On the sliding carriage of a vertical injection moulding machine, each of two upright cylinders gets the oil that presses the nozzle down through a pipe outside its barrel. The pipe runs vertically between two cutting-ring banjo fittings for 12 mm pipe, one on the carriage and one at the barrel's lower port; their axes are 263.5 mm apart, and the pipe's ends stop 18 mm short of each axis. It carries mineral oil at up to 137 bar and 4.6 L/min in open workshop air, both fittings ride on the same carriage so they never shift against each other, and with two to a machine 600 are needed a year.

Because both fittings move together, a rigid straight pipe will do, and no hose or bend is needed. It is hydraulic tube of S235, sawn to 263.5 - 2 x 18 = 227.5 mm and painted against rust, except at the ends, which stay bare as far as the fittings' nuts reach: paint there would keep the pipe from entering and the cutting rings from sealing on the steel.

The fittings ask for 12 mm outside, which leaves the wall to choose. At 1.5 mm the stress at the bore is 13.7 x (6² + 4.5²) / (6² - 4.5²) = 49 MPa, low for mild steel. The 9 mm bore passes 4.6 L/min through 64 mm², or 1.2 m/s, so little pressure is lost on the way. The ends are cut square and plain, since the cutting rings grip the outside.

The part in CadQuery (millimetres):

```python
"""Lift pipe."""

import cadquery as cq

PIPE_D = 12
PIPE_WALL = 1.5
LIFT_PORT = -230.5
BANJO_Z = 33
BANJO_STOP = 18
outside = PIPE_D
inside = PIPE_D - 2 * PIPE_WALL
height = BANJO_Z - LIFT_PORT - 2 * BANJO_STOP

result = cq.Workplane("XY").circle(outside / 2).circle(inside / 2).extrude(height)
```
